Behind the right shoulder of a reception robot, as a visitor facing it sees it, a small cover finishes the raised trim that comes up the torso's flank from the front. The front trim stops in the plane of the shoulder axis, with its edges 98 mm above and 111 mm below the axis; it has 3° of draft, edges rounded by 13 mm, and an outer face square to the axis, 218 mm from the robot's middle. It must come away forward while this cover stays. It stands on the flank of the torso's front, which widens by 3° toward the back and is 201 mm from the robot's middle at the axis; behind there the torso narrows again.

A ring on the shoulder carries the cover: its flat pad lies 0.2 mm outside that face, between radii of 50 and 68 mm, and has two 6 mm pegs that reach in to 216 mm. They stand 59 mm from the axis, 53° above and 37° below the line that runs backward, square to the screen. A 76 mm housing sits on the axis. There is no load but a cleaner's hand; 600 a year are needed.

The cover has to look like one piece with the trim ahead of it, yet hang on the ring alone. It is vacuum formed from ABS, as a 2 mm shell with the same draft and edge radius, then routed and painted. At 600 a year a forming tool is enough for so plain a shape.

It starts 1 mm behind the axis, which leaves a seam for the front trim to part from. From there it wraps round the shoulder at a radius of 94 mm and ends about 102 mm behind the axis.

Half of a 100 mm bore clears the housing and leaves the face as a crescent under the ring's pad, where the glue goes. Two 6.2 mm holes fit the pegs and set the position, so the glue only has to hold. They are drilled in a jig, because forming can't place them closely enough. Almost 6 mm of wall remains between each hole and the bore.

The part in FreeCAD (millimetres):

```python
"""Right trim back.

The shoulder axis meets the torso's flank 201 mm from the robot's middle; the origin is 0.18 mm outside that point, by the
front trim's bond line. x runs backward along the flank,
y up the screen, and z outward, square to the flank and so 3 degrees off the shoulder axis.
"""

import math
import FreeCAD as App
import Part
from FreeCAD import Vector


def sin(degrees):
    return math.sin(math.radians(degrees))


def cos(degrees):
    return math.cos(math.radians(degrees))


def tan(degrees):
    return math.tan(math.radians(degrees))


SEAM = 1
LEAN = 8
TORSO_HALF = 201
TORSO_DRAFT = 3
PARTING = -142
CHEST_TOP = 300
CHEST_R = 95
CHEST_SWEEP = 58
SHOULDER_UP = 310
TRIM_X, TRIM_FRONT, TRIM_BACK, TRIM_LOBE, TRIM_EDGE, TRIM_WALL = 218, -5, -54, 98, 13, 2


def arc_point(start, heading, radius, turn):
    """The point reached from start on an arc that turns so many degrees, positive to the left."""
    chord = 2 * radius * sin(abs(turn) / 2)
    return start + Vector(cos(heading + turn / 2), sin(heading + turn / 2), 0) * chord


def trim_outline(grow, z):
    """In the plane of the right side wall, from the shoulder axis: the part round the shoulder, grown outward and at height z."""
    front, back, chest = PARTING - TRIM_FRONT, PARTING - TRIM_BACK, CHEST_TOP - SHOULDER_UP
    nose, wrap = CHEST_R + TRIM_FRONT, 160  # the arc in front of the lobe; how far the lobe wraps round

    def grown(point, heading):
        return point + Vector(-sin(heading) * grow, cos(heading) * grow, z)

    point = arc_point(Vector(front, chest, 0), 90, nose, -CHEST_SWEEP)
    heading = 90 - CHEST_SWEEP
    start = grown(point, heading)
    edges = []

    def add_arc(point, heading, radius, turn):
        middle = arc_point(point, heading, radius, turn / 2)
        end = arc_point(point, heading, radius, turn)
        edges.append(Part.Arc(grown(point, heading), grown(middle, heading + turn / 2),
                              grown(end, heading + turn)).toShape())
        return end, heading + turn

    # crest
    chord = Vector(0, TRIM_LOBE, 0) - point
    turn = 2 * (math.degrees(math.atan2(chord.y, chord.x)) - heading)
    point, heading = add_arc(point, heading, chord.Length / (2 * sin(abs(turn) / 2)), turn)
    # lobe
    point, heading = add_arc(point, heading, TRIM_LOBE - 4, -wrap)
    # hollow
    lean = -90 - heading
    point, heading = add_arc(point, heading, (point.x - back) / (1 - cos(lean)), lean)

    end = grown(point, heading)
    edges += Part.makePolygon([end, Vector(front, end.y, z), Vector(front, start.y, z), start]).Edges
    return Part.Wire(edges)


TRIM_GAP = 0.18  # the bond line
TRIM_FACE = App.Placement(Vector((TRIM_X - TORSO_HALF) * sin(TORSO_DRAFT), 0,
                                 (TRIM_X - TORSO_HALF) * cos(TORSO_DRAFT) - TRIM_GAP),
                          App.Rotation(Vector(0, 1, 0), TORSO_DRAFT))


def trim_body(wall=0):
    below, draft, height = 20 + wall, 3, 54
    margin = 20  # kept in front of the shoulder axis, so that the fillet runs on past the seam
    grow = below * tan(draft) - wall
    body = Part.makeLoft([trim_outline(grow, -below),
                          trim_outline(grow - height * tan(draft), height - below)], True, True)
    under = Part.makeBox(400, 800, 200, Vector(-margin, -400, -200 - wall))
    body = body.common(under.transformed(TRIM_FACE.toMatrix())).Solids[0]

    to_face = TRIM_FACE.inverse()
    rim = [e for e in body.Edges
           if all(abs(to_face.multVec(v.Point).z + wall) < 0.01 for v in e.Vertexes)
           and to_face.multVec(e.CenterOfMass).x > -margin + 0.1]
    return body.makeFillet(TRIM_EDGE - wall, rim)


def holes(spots, diameter, depth=40):
    """Cutters for holes along z, reaching so far each way."""
    return [Part.makeCylinder(diameter / 2, 2 * depth, spot - Vector(0, 0, depth)) for spot in spots]


TRIM_BORE = 100
RING_PEG_D, RING_PEG_R = 6, 59  # a trim's back hangs on two pegs of its ring
TRIM_PEGS = [Vector(RING_PEG_R * cos(a + LEAN), RING_PEG_R * sin(a + LEAN), 0) for a in (-45, 45)]


def trim_back():
    """The right trim parts where the torso does, over and under the shoulder, so that its front comes off with the torso's; its back stays on the ring"""
    trim = trim_body().common(Part.makeBox(300, 600, 100, Vector(SEAM, -300, 0)))
    trim = trim.cut(trim_body(TRIM_WALL))
    cutters = holes([TRIM_FACE.Base], TRIM_BORE, 8)
    cutters += [hole.transformed(TRIM_FACE.toMatrix()) for hole in holes(TRIM_PEGS, RING_PEG_D + 0.2, 6)]
    for cutter in cutters:
        trim = trim.cut(cutter)
    return trim


result = trim_back()
Part.show(result)
```
